Staff reach barrels and electrics through this rear door of a kiosk. Seen from the kiosk's front, it is the left one. Sizes in mm; x from the kiosk's centre, heights from the floor.

1. It closes the opening from the centre to a post that spans x = −800 to −760, between rails centred at heights 110 and 885. The frame's rear face is flat; the door may stand out 20.
2. The door beside it starts at x = 2, the one above at height 887.
3. Weld-on hinges turn about x = −789, at heights 220 and 730; their heels reach x = −782.
4. Cam locks, 19 across with flats 16 apart, sit at x = −60, heights 192 and 803.
5. A tube 25 x 12, 780 long, is welded inside along the free edge.
6. An M5 earth stud is pressed in at x = −720, height 725.
7. Indoors, 120 a year.

I make a shallow tray from 1.2 mm DC01 sheet: laser cut, four sides folded, hinges and stiffening tube welded on, then powder coated. With tube and locks it weighs about 7 kg, which two hinges carry easily.

The tray is 780 x 790 mm. Its free edge stands 2 mm from the centre line, so 4 mm remain to the next door, and the hinge side ends at x = −782, where the heels meet it.

The folds are 15 mm deep. They stiffen the edges, give the hinges a side to be welded to, and hide the tube, which needs 12 + 1.2 = 13.2 mm. The corners stay open; no water has to be held here.

Both lock holes are 19.3 mm across with flats 16.3 mm apart, so the barrels cannot turn with the key. With one near each end of the free edge, neither corner can be pulled open. A 5 mm hole takes the earth stud. The stud is pressed in before coating, and its thread and a spot 12 mm across round it on the inside are masked, because powder there would insulate the earth lug.

CAD program (CadQuery, mm):

```python
"""Lower left door. Its outer face lies on z = 0, x runs to the kiosk's right, y up and z toward the kiosk's front.
The origin is the door's middle, at x = -392 from the kiosk's centre and 488 above the floor."""

import cadquery as cq

DECK_Z = 905
TUBE = 40
FRAME_Z = 90
LOW_Z, BEAM_Z = FRAME_Z + TUBE / 2, DECK_Z - TUBE / 2
SKIN = 1.2
DOOR_W, DOOR_H, DOOR_T, DOOR_GAP = 780, 790, 15, 2
DOOR_Z = BEAM_Z - (DOOR_GAP + DOOR_H / 2)
DOOR_X = DOOR_GAP + DOOR_W / 2
LOCK_X = 60
LOCK_REACH = 82
LOCK_D = 19
LOCK_FLATS = 16
KEEPER_RAILS = ((BEAM_Z, -1), (LOW_Z, 1))  # a door locks on the rails at both its ends: their height, and the way to the lock
EARTH_Z = 725
STUD_D = 5
DOOR_EARTH_X = 720


def channel(w, h, t, plane, length):
    """A U folded from sheet t, with an inside radius of t."""
    return (
        cq.Workplane(plane)
        .moveTo(-w / 2, h)
        .lineTo(-w / 2, 2 * t)
        .tangentArcPoint((2 * t - w / 2, 0), relative=False)
        .lineTo(w / 2 - 2 * t, 0)
        .tangentArcPoint((w / 2, 2 * t), relative=False)
        .lineTo(w / 2, h)
        .lineTo(w / 2 - t, h)
        .lineTo(w / 2 - t, 2 * t)
        .tangentArcPoint((w / 2 - 2 * t, t), relative=False)
        .lineTo(2 * t - w / 2, t)
        .tangentArcPoint((t - w / 2, 2 * t), relative=False)
        .lineTo(t - w / 2, h)
        .close()
        .extrude(length / 2, both=True)
    )


def tray(w, d, h):
    """Four folded sides, with open corners."""
    return channel(w, h, SKIN, "XZ", d - 4 * SKIN).union(channel(d, h, SKIN, "YZ", w - 4 * SKIN))


def lock_holes(places):
    rounds = cq.Workplane("XY").pushPoints(places).circle(LOCK_D / 2 + 0.15).extrude(SKIN)
    flats = cq.Workplane("XY").pushPoints(places).rect(LOCK_FLATS + 0.3, 2 * LOCK_D).extrude(SKIN)
    return rounds.intersect(flats)


earth_hole = (
    cq.Workplane("XY")
    .center(DOOR_X - DOOR_EARTH_X, EARTH_Z - DOOR_Z)
    .circle(STUD_D / 2)
    .extrude(SKIN)
)
locks = [(DOOR_X - LOCK_X, z + way * LOCK_REACH - DOOR_Z) for z, way in KEEPER_RAILS]

result = tray(DOOR_W, DOOR_H, DOOR_T).cut(earth_hole).cut(lock_holes(locks))
```
